A water nozzle sits outside each upper front corner of a dredging scoop. It is held by a bought clamp on a round stem, 10 mm in diameter, that ends in a weld. We need the small seat that joins this stem to the scoop.

The scoop's side is a flat, upright steel plate, 5 mm thick. Taking its outer face as datum, the stem's axis is upright and 15 mm out. The stem's lower end is at the seat's top face, and the nozzle's axis is 42 mm higher. The seat may reach 35 mm out, since it travels along a sewer wall.

The jet itself pushes with only 15 N. Plan for a knock of 200 N on the nozzle. The seat is always wet and is hit by silt. 120 a year.

A knock of 200 N, 42 mm above the seat, is what sizes this piece; the jet's 15 N hardly counts. It is a flat tab of S355, laser-cut, welded by its straight edge to the scoop's side, and painted with it.

The tab is 32 mm wide along the weld and 5 mm thick, like the plate it joins. The knock bends it with about 9 N m at the weld. The section there is 32 × 5² / 6 = 133 mm³, which gives 67 MPa.

It reaches 28 mm out. The 10 mm stem then has 8 mm of plate beyond it and 10 mm behind it, enough for a fillet weld all round. The two outer corners have an 8 mm radius, so that they don't catch on the sewer wall.

The part in build123d (millimetres):

```python
"""Jet tab."""

import math
from build123d import *

JET_TAB_T = 5


def outline(*corners):
    """A flat face through corners (x, y), or (x, y, radius) where one is rounded."""
    face = Face(Wire.make_polygon([c[:2] for c in corners]))
    for x, y, radius in (c for c in corners if len(c) > 2):
        face = face.fillet_2d(radius, [min(face.vertices(), key=lambda v: math.dist((v.X, v.Y), (x, y)))])
    return face if face.normal_at().Z > 0 else -face


with BuildPart() as part:
    with BuildSketch():
        add(outline((0, -16), (28, -16, 8), (28, 16, 8), (0, 16)))
    extrude(amount=JET_TAB_T / 2, both=True)

result = part.part
```
